For an upright slurry pump, 200 a year, we need the piece that holds the pump's wet end below its bearing housing, on the shaft's axis. It joins two flat plates whose facing sides are 196 mm apart: the upper has a Ø60 bore, the lower a Ø50 bore. Inside run a Ø28 shaft and, 184 above the lower plate, a Ø55 rubber disc. Outside, M8 bolt heads on a 114 circle sit right under the upper plate and need a spanner, so stay within Ø90.

Abrasive water stands about 70 above the lower plate, and more leaks up along the shaft; it must run back before it reaches the disc. The drive's peak torque is 17 N·m. When the pump is laid on its side, allow 245 N across the lower end.

A length of round stainless tube fits between the two plates and welds to both. I take Ø76 × 3 in 304, sawn square to 196. It leaves 7.5 mm round the disc and 7 mm inside the Ø90 limit.

Strength hardly matters. The 245 N give 37 N·m at the upper holes, and even with those cut out of the most stressed sides the stress is about 5 MPa. The 3 mm wall is there to weld easily and keep the tube straight.

Leakage gets out through Ø20 holes, drilled right across at two heights. The pair at 25 lies under water and lets the level inside follow the tank. The pair at 151 lies well above the water and below the disc: air enters there, and whatever still rises spills out. Holes this wide don't clog with abrasive, and a vee jig is all the drilling needs.

The model, in OpenSCAD:

```openscad
// Column tube.

$fn = 96;

HOUSING_Z = 516;
COLUMN_D = 76;
COLUMN_WALL = 3;
COLUMN_FLANGE_T = 6;
CASING_Z = 240;
CASING_H = 58;
COVER_T = 12;
CASING_PLATE_T = 4;
COVER_Z = CASING_Z + CASING_H;
COLUMN_Z = COVER_Z + COVER_T + CASING_PLATE_T;
COLUMN_L = HOUSING_Z - COLUMN_FLANGE_T - COLUMN_Z;
WEEP_D = 20;
WEEP_AT = [25, COLUMN_L - 45];

eps = 0.01;

// A plain ring about z.
module sleeve(bore, outside, low, high) {
    difference() {
        translate([0, 0, low])
            cylinder(d = outside, h = high - low);
        translate([0, 0, low - eps])
            cylinder(d = bore, h = high - low + 2 * eps);
    }
}

difference() {
    sleeve(COLUMN_D - 2 * COLUMN_WALL, COLUMN_D, 0, COLUMN_L);
    // what rises along the shaft runs back to the sump
    for (z = WEEP_AT)
        translate([0, 0, z])
            rotate([90, 0, 0])
                cylinder(d = WEEP_D, h = COLUMN_D + 2 * eps, center = true);
}
```
